Please design the hollow motor shaft for a robot's base joint. It joins motor, brake and gear input, and turns at 2,000 rpm. Positions run backward from the front face of the front bearing.

- Two ball bearings 12 × 18 × 4, clearance C3: at 0 to 4 and 16.9 to 20.9 mm. Inner rings are pressed on.
- Motor rotor: bore 17 mm, from 7.1 to 16.1 mm, bonded.
- Gear input cam: bore 11 mm, bonded, in front of 0. Its flat, 5.13 mm from the axis, runs from -4.5 to -1.3 mm. A seal fills its bore beyond -4.5 mm.
- Brake disc: the same bore and flat, 23 to 26.2 mm, slides on from behind.
- Encoder ring: stops on a shoulder at 31.1 mm, M10 × 0.5 thread up to 33.5 mm.
- A cable tube of 8 mm diameter runs through the middle at output speed and must not touch.

Torque is 0.27 N m at peak. Dry inside, grease at the front. We build 300 a year.

Space is the problem here, not strength. Everything must fit between an 8 mm tube and 12 mm bearings. I bore the shaft 8.5 mm, which leaves 0.25 mm all round the tube. At the 10.97 mm ends, 0.27 N m makes only about 2 MPa of shear.

I turn it from 42CrMo4 bar, since the walls are thin and the bearing seats must stay round. The seats are 12.01 mm, for a light press. Shoulders of 13.6 mm locate both bearings. An 18.5 mm collar stops the motor rotor, which slides on from behind over a 16.97 mm seat with 0.03 mm of room for adhesive.

The ends are 10.97 mm, with a flat 5.1 mm from the axis at each. The front flat keys the cam. The rear one runs back to the encoder ring's shoulder, so that the brake disc can slide on.

The weak spot is the relief at the foot of the M10 thread: at 9.3 mm across it leaves 0.4 mm of wall. Only the encoder ring hangs on it, so it must be tightened gently.

The part in build123d (millimetres):

```python
"""Large rotor shaft. z runs backward from the joint's output face; the front face of the front bearing is at z = 31.3."""

from dataclasses import dataclass
from build123d import *

EDGE = 0.3  # lead-in chamfer
BOND = 0.03  # play of a bonded seat
SEATED = 0.01
SEAL_W = 2
CAP_Z, CAP_T = 4.3, 2
OUTPUT_Z = CAP_Z + CAP_T  # front of the crossed roller bearing
CLAMP_T = 1.5
TIP_ROOM = 0.5
TUBE_Z = 1
SLIP_RING_L = 16
SHAFT_D, SHAFT_END_D, SHAFT_BORE, SHAFT_STEP_D, SHAFT_FLAT = 12, 11, 8.5, 13.6, 0.4
SHAFT_TIP_D, TIP_RELIEF_D, TIP_RELIEF_W = 10, 9.3, 1.1  # M10 x 0.5, for the rotor's encoder ring
BALL_W = 4
LIP_T = 1
FRONT_LIP_T = 0.8
WAVE_H = 0.8
SHIELD_T = 4.2
CASE_FLANGE_T = 3
WINDING_GAP = 0.6
SHAFT_TIP = (-3.6, -1.2)
TUBE_END = 0.7
CARRIER_H = 6


@dataclass(frozen=True)
class Module:
    d: float  # outside
    flange_d: float  # output flange
    link_pcd: float
    screw: float  # link and cup screws, 12.9, and cup pins
    land_d: float
    journal_l: float
    bearing_d: float  # crossed roller bearing
    bearing_w: float
    seal_d: float
    spline_d: float  # circular spline
    spline_w: float
    pitch_d: float  # flexspline
    cup_l: float
    boss_d: float
    boss_t: float
    shim_t: float  # friction shim under the boss
    cup_pcd: float
    cup_screw_l: float
    tie: float  # tie screws
    tie_l: float
    tie_pcd: float
    stator_d: float  # frameless motor
    stack: float
    winding: float
    gap_d: float
    rotor_bore: float
    case_d: float
    brake_l: float
    brake_screw_l: float
    board_screw_l: float
    ledge_d: float  # bore of the ledge in the link
    mount_pcd: float
    motor_torque: float  # N m, all day
    rated: float  # N m at the output
    peak: float

    journal_z = property(lambda m: OUTPUT_Z + m.journal_l)  # its end
    cup_z = property(lambda m: OUTPUT_Z + m.bearing_w + CLAMP_T)
    boss_z = property(lambda m: m.cup_z + m.boss_t)
    cup_thread = property(lambda m: m.journal_z - m.boss_z + m.cup_screw_l + TIP_ROOM)
    shield_z = property(lambda m: m.cup_z + m.cup_l)
    spline_z = property(lambda m: m.shield_z - m.spline_w)
    nose_z = property(lambda m: m.spline_z + 0.3 + SEAL_W)  # of the rotor shaft
    case_z = property(lambda m: m.shield_z + SHIELD_T)
    ledge_z = property(lambda m: m.case_z + CASE_FLANGE_T)
    front_ball_z = property(lambda m: m.shield_z + FRONT_LIP_T)
    clip_z = property(lambda m: m.front_ball_z + BALL_W)
    stack_z = property(lambda m: m.case_z + WINDING_GAP + m.winding)
    rotor_l = property(lambda m: m.stack + 1)
    rotor_z = property(lambda m: m.stack_z + (m.stack - m.rotor_l) / 2)
    rear_ball_z = property(lambda m: m.rotor_z + m.rotor_l + 0.8)
    wall_z = property(lambda m: m.stack_z + m.stack + m.winding + WINDING_GAP)
    rear_z = property(lambda m: m.rear_ball_z + BALL_W + WAVE_H + LIP_T)
    brake_seat = property(lambda m: m.brake_screw_l - 3)
    carrier_z = property(lambda m: m.rear_z + m.brake_l)
    tube_end = property(lambda m: m.carrier_z + TUBE_END)
    liner_l = property(lambda m: m.tube_end - SLIP_RING_L - 0.2 - TUBE_Z)
    board_z = property(lambda m: m.carrier_z + CARRIER_H)
    lead_r = property(lambda m: (m.stator_d + m.gap_d) / 4)
    pilot_d = property(lambda m: m.d - 2)  # of the motor case on the end shield
    room_d = property(lambda m: m.d - 0.5)  # behind the ledge


LARGE = Module(d=54, flange_d=34, link_pcd=28, screw=3, land_d=24, journal_l=4.8, bearing_d=36, bearing_w=8, seal_d=30,
               spline_d=50, spline_w=6, pitch_d=35.6, cup_l=14.7, boss_d=23, boss_t=3, shim_t=0.15, cup_pcd=15, cup_screw_l=14, tie=3, tie_l=30, tie_pcd=44,
               stator_d=40, stack=8, winding=3.6, gap_d=25.5, rotor_bore=17, case_d=42.6, brake_l=12, brake_screw_l=12, board_screw_l=22, ledge_d=43, mount_pcd=48,
               motor_torque=0.1, rated=7, peak=19)


def half_section(*corners):
    """Sketch to revolve about z, from corners (diameter, z) or (diameter, z, chamfer)."""
    spots, points = [Vector(c[0] / 2, c[1]) for c in corners], []
    for k, corner in enumerate(corners):
        neighbours = (spots[k - 1], spots[(k + 1) % len(spots)])
        points += [spots[k] + (n - spots[k]).normalized() * corner[2] for n in neighbours] if len(corner) > 2 else [spots[k]]
    with BuildSketch(Plane.XZ) as sketch:
        with BuildLine():
            Polyline(*points, close=True)
        make_face()
    return sketch.sketch


m = LARGE

seat, journal, cam = m.rotor_bore - BOND, SHAFT_D + SEATED, SHAFT_END_D - BOND
collar, free, (step, end) = m.rotor_z - 1, m.rear_ball_z + BALL_W + 0.5, (m.carrier_z + z for z in SHAFT_TIP)
with BuildPart() as shaft:
    revolve(half_section((SHAFT_BORE, m.nose_z), (cam, m.nose_z, EDGE), (cam, m.front_ball_z), (journal, m.front_ball_z, 0.2), (journal, m.clip_z), (SHAFT_STEP_D, m.clip_z),
                         (SHAFT_STEP_D, collar), (m.rotor_bore + 1.5, collar), (m.rotor_bore + 1.5, m.rotor_z), (seat, m.rotor_z), (seat, m.rotor_z + m.rotor_l),
                         (SHAFT_STEP_D, m.rear_ball_z - 0.4), (SHAFT_STEP_D, m.rear_ball_z), (journal, m.rear_ball_z), (journal, free, EDGE), (cam, free), (cam, step),
                         (TIP_RELIEF_D, step), (TIP_RELIEF_D, step + TIP_RELIEF_W), (SHAFT_TIP_D, step + TIP_RELIEF_W), (SHAFT_TIP_D, end, 0.2), (SHAFT_BORE, end)), Axis.Z)
    for start, stop in ((m.nose_z, m.shield_z), (m.rear_z, end)):  # flats that drive the wave generator and the brake disc
        with Locations((SHAFT_END_D / 2 - SHAFT_FLAT, 0, start)):
            Box(1, SHAFT_D, stop - start, align=(Align.MIN, Align.CENTER, Align.MIN), mode=Mode.SUBTRACT)

result = shaft.part
```
